This housing carries a dividing head's spindle and worm, and tilts in a cradle. Datum: where tilt and spindle axes cross; x forward, y left, z up.

- Cradle: groove radius 70.03 mm, width 60.06 mm; side lands 62.3 mm radius. Side clamps must also seat it outward.
- Front bearing, centred at x = 29, in a carrier: 66.95 mm spigot, flange against x = 30, three M4 screws at 37.5 mm radius.
- Spindle journal: 24.97 mm, x = −47 to −22; thrust bearing and 42.5 mm nut behind.
- Worm hub: 31.97 mm, at x = 2.5, z = −36.7, two M5 screws at 27 mm radius; M20 × 1.5 plug opposite.
- Locating pin: 9.97 mm, z = 48, stroke 8 mm; its cross shaft, a pinion, 9.97 mm with a 5.97 mm pilot, at x = 11, z = 53.9.
- Lock cotter: 15.95 mm, at x = −34.5, z = −17.5.
- The hub enters from −y; plug, cross shaft and cotter from +y.
- From the front, an M6 set screw at y = 20, z = 53.9 keeps the cross shaft in, and an M5 one at y = 29, z = −36.7 locks the plug.
- Pointer: one M4 screw, radially into the rim at y = 0, 71° above x.
- An 8 mm oiler feeds journal and worm.
- Tilt readable per degree, −10° to 90°.
- Load 500 N at x = 148.5.
- 2,000 a year.

Most of this part is a set of bores that must agree with each other, so a rigid casting is bored from one datum. GJL-300 is sand cast, stress relieved, then turned and bored.

The outside is a disc of 62 mm radius with a rib of 70 mm radius. The rib's flanks slope 30° from the radial direction, so a sideways clamp force also pushes it out onto the cradle's floor. A flat at x = 30 takes the bearing carrier.

A 67 mm cavity runs back to x = −22 and holds the wheel. Behind it, 25 mm of iron is bored directly as the rear bearing. With 500 N at the jaws it carries 500 × 119.5/63.5 = 941 N, or 1.5 MPa. The worm bore cuts into the cavity so that worm and wheel meet.

The locating pin's bore is blind, and its floor stops the pin at x = −8. Two oil holes branch from the oiler. On the cheek, 101 grooves, 0.3 mm deep, stand 1.08 mm apart at the rim. With bare lines a tilt could be misread by 10°, so every tenth degree has a figure 3 mm high, 1 mm inside its long line and as deep as the lines. The figures run from 90 down to 0, then 10 for the nose below level. Each stands upright when its line reaches the cradle's index, straight behind the tilt axis.

The model, in CadQuery:

```python
"""Swivel body."""

from math import cos, radians, sin, tan
import cadquery as cq

COARSE = {3: 0.5, 4: 0.7, 5: 0.8, 6: 1, 8: 1.25, 10: 1.5}
TAP_DRILL = {3: 2.5, 4: 3.3, 5: 4.2, 6: 5, 8: 6.8, 10: 8.5}


def polar(radius, angle):
    return radius * cos(radians(angle)), radius * sin(radians(angle))


def radial(radius, angle):
    """A workplane on the rim, facing outward."""
    x, z = polar(radius, angle)
    return cq.Workplane(cq.Plane(origin=(x, 0, z), xDir=(0, 1, 0), normal=(x, 0, z)))


NOTCH_D = 43
BODY_W, CHEEK_R, RIB_R, RIB_W, RIB_LAND, FLANK_ANGLE, FACE = 92, 62, 70, 60, 0.6, 30, 30
SIDE = BODY_W / 2
ROOT_R = 64.5  # the flanks end in a vee
CHEEK_EDGE = 0.5
SCALE_FROM, SCALE_TICKS, SCALE_LENGTHS, TICK_DEEP = 90, 101, (9, 10.5, 12), 0.3
FIGURE_H, FIGURE_W, FIGURE_STEP, STROKE = 3, 1.8, 2.5, 0.4
FIGURE_R = CHEEK_R - SCALE_LENGTHS[2] - 1  # the figures start 1 mm inside the long lines
BAR_H = (FIGURE_H + STROKE) / 2
BARS = {  # the seven bars of a digit, each as (x, z, width, height) from the left end of its middle line
    "a": (0, FIGURE_H / 2 - STROKE, FIGURE_W, STROKE),
    "b": (FIGURE_W - STROKE, -STROKE / 2, STROKE, BAR_H),
    "c": (FIGURE_W - STROKE, -FIGURE_H / 2, STROKE, BAR_H),
    "d": (0, -FIGURE_H / 2, FIGURE_W, STROKE),
    "e": (0, -FIGURE_H / 2, STROKE, BAR_H),
    "f": (0, -STROKE / 2, STROKE, BAR_H),
    "g": (0, -STROKE / 2, FIGURE_W, STROKE),
}
DIGITS = "abcdef", "bc", "abdeg", "abcdg", "bcfg", "acdfg", "acdefg", "abc", "abcdefg", "abcdfg"  # 0 to 9


def flank(radius):
    """Half the dovetail's width at this radius."""
    return RIB_W / 2 - (RIB_R - RIB_LAND - radius) * tan(radians(FLANK_ANGLE))


def tick_length(count, lengths):
    return lengths[(count % 5 == 0) + (count % 10 == 0)]


RIB = [(0, SIDE), (CHEEK_R - CHEEK_EDGE, SIDE), (CHEEK_R, SIDE - CHEEK_EDGE), (CHEEK_R, flank(2 * ROOT_R - CHEEK_R)), (ROOT_R, flank(ROOT_R)),
       (RIB_R - RIB_LAND, RIB_W / 2), (RIB_R, RIB_W / 2)]
RIB += [(r, -y) for r, y in reversed(RIB)]
JOURNAL_D = 25
THRUST_AT = -47
CAVITY_D, CAVITY_FLOOR = 67, -22
SEAT_CIRCLE = 37.5
DIRECT_R = 48
POINTER = radial(RIB_R, 71)
OILER = radial(RIB_R - 0.2, 111)
OILER_D, OILER_DEEP = 8, 8
PIN_D = 10
PIN_BACK = -8
RACK_MODULE = 0.7
RACK_TOP = 2.5
PINION_TEETH = 11
PINION_SHIFT = 0.4
PINION_D = 10
PINION_X = 11
PINION_R = RACK_MODULE * PINION_TEETH / 2
PINION_Z = DIRECT_R + RACK_TOP - RACK_MODULE + PINION_R + PINION_SHIFT * RACK_MODULE
PINION_PILOT_D, PINION_END, PINION_FLOOR = 6, -13, -6.5  # the pilot carries the pinion beyond its teeth
KEEPER_Y = 20
LOCK_TIP = -20
LOCK_X = -34.5
COTTER_D = 16
COTTER_DROP = 17.5
MODULE = 1.25
WHEEL_TEETH = 40
WORM_D = 20
CENTRES = (MODULE * WHEEL_TEETH + WORM_D) / 2
SHAFT_BACK = -18
BALL_D = 10
BALL_SEAT = 8
HUB_D = 32
ECCENTRIC = polar(3, 145)
HUB_SCREW_R = 27
HUB_SCREW_ANGLE = 147
HUB_X, HUB_Z = -ECCENTRIC[0], -CENTRES - ECCENTRIC[1]
PLUG_THREAD = 20
PLUG_D = 18.5
PLUG_TAP_L = 14.5
PLUG_AT = BALL_D - BALL_SEAT - SHAFT_BACK
PLUG_LOCK_Y = 29  # the set screw that locks the plug


def stepped(body, axis, start, *lengths):
    """Bores along the workplane's normal from start, each as (diameter, where it ends)."""
    for d, end in lengths:
        body = body.cut(axis.workplane(offset=start).circle(d / 2).extrude(end - start))
        start = end
    return body


def drilled(seat, d, depth):
    return seat.circle(d / 2).extrude(-depth).union(seat.circle(d / 2).extrude(0.5))


def tapped(seat, size, depth):
    return drilled(seat, size, depth).union(drilled(seat, TAP_DRILL[size], depth + 2 * COARSE[size]))


def vee(depth, length, half_angle=30):
    """A V-groove that runs inward from the edge of the cheek on the worm hub's side."""
    half = depth * tan(radians(half_angle))
    plane = cq.Plane(origin=(CHEEK_R, depth - SIDE, 0), xDir=(0, 0, -1), normal=(-1, 0, 0))
    return cq.Workplane(plane).polyline([(0, 0), (half, depth), (-half, depth)]).close().extrude(length)


def figure(number):
    """A number on the same cheek, upright, straight behind the tilt axis."""
    bars = [
        cq.Solid.makeBox(w, 2 * TICK_DEEP, h, cq.Vector(place * FIGURE_STEP + x - FIGURE_R, -SIDE - TICK_DEEP, z))
        for place, digit in enumerate(str(number))
        for x, z, w, h in [BARS[bar] for bar in DIGITS[int(digit)]]
    ]
    return cq.Workplane(obj=bars[0].fuse(*bars[1:]))


body = cq.Workplane("XY").polyline(RIB).close().revolve(360, (0, 0, 0), (0, 1, 0))
body = body.cut(cq.Workplane("YZ", origin=(FACE, 0, 0)).rect(3 * RIB_R, 3 * RIB_R).extrude(RIB_R))

# spindle bore, with a chamfer round the mouth of the journal
body = stepped(body, cq.Workplane("YZ"), -RIB_R, (NOTCH_D, THRUST_AT), (JOURNAL_D, CAVITY_FLOOR), (CAVITY_D, FACE))
body = body.cut(
    cq.Workplane(obj=cq.Solid.makeCone(JOURNAL_D / 2, JOURNAL_D / 2 + 1, 1, cq.Vector(CAVITY_FLOOR - 1, 0, 0), cq.Vector(1, 0, 0)))
)

# worm hub and plug
body = stepped(body, cq.Workplane("XZ", origin=(HUB_X, 0, HUB_Z)), -SIDE,
               (PLUG_THREAD, PLUG_TAP_L - SIDE), (PLUG_D, -PLUG_AT), (HUB_D, SIDE))

# locating pin, its pinion and the lock cotter
body = body.cut(drilled(cq.Workplane("YZ", origin=(FACE, 0, DIRECT_R)), PIN_D, FACE - PIN_BACK))
body = body.cut(drilled(cq.Workplane("ZX", origin=(PINION_X, SIDE, PINION_Z)), PINION_D, SIDE - PINION_FLOOR))
body = body.cut(
    drilled(cq.Workplane("ZX", origin=(PINION_X, PINION_FLOOR, PINION_Z)), PINION_PILOT_D, PINION_FLOOR - PINION_END + 2)
)
body = body.cut(drilled(cq.Workplane("ZX", origin=(LOCK_X, SIDE, -COTTER_DROP)), COTTER_D, SIDE - LOCK_TIP + 3))

# oiler
body = body.cut(drilled(OILER, OILER_D, OILER_DEEP))
drill_point = cq.Solid.makeCone(
    OILER_D / 2, 0, OILER_D / 2 / tan(radians(59)),
    OILER.plane.toWorldCoords((0, 0, -OILER_DEEP)), OILER.plane.zDir * -1,
)
body = body.cut(cq.Workplane(obj=drill_point))
for lean in (27, 0):  # to the rear journal and down to the worm
    oilway = OILER.transformed(rotate=(lean, 0, 0), offset=(0, 0, -4)).transformed(offset=(0, 0, -3))
    body = body.cut(drilled(oilway, 3.5, 48))

# tapped holes
body = body.cut(tapped(cq.Workplane("YZ", origin=(FACE, 0, 0)).polarArray(SEAT_CIRCLE, 90, 360, 3), 4, 10.5))
body = body.cut(
    tapped(cq.Workplane("XZ", origin=(HUB_X, -SIDE, HUB_Z)).polarArray(HUB_SCREW_R, HUB_SCREW_ANGLE, 360, 2), 5, 12.5)
)
body = body.cut(tapped(POINTER, 4, 8))
body = body.cut(drilled(cq.Workplane("YZ", origin=(FACE, KEEPER_Y, PINION_Z)), 6, FACE - PINION_X - 2))
body = body.cut(drilled(cq.Workplane("YZ", origin=(FACE, PLUG_LOCK_Y, HUB_Z)), 5, FACE - HUB_X - PLUG_D / 2 + 2))

# tilt scale
ticks = [
    vee(TICK_DEEP, tick_length(k, SCALE_LENGTHS)).rotate((0, 0, 0), (0, -1, 0), SCALE_FROM + k).val()
    for k in range(SCALE_TICKS)
]
body = body.cut(cq.Workplane(obj=cq.Compound.makeCompound(ticks)))
figures = [  # each comes upright at the cradle's index when the body has that tilt
    figure(abs(tilt)).rotate((0, 0, 0), (0, -1, 0), -tilt).val()
    for tilt in range(-10, 91, 10)
]
body = body.cut(cq.Workplane(obj=cq.Compound.makeCompound(figures)))

result = body
```
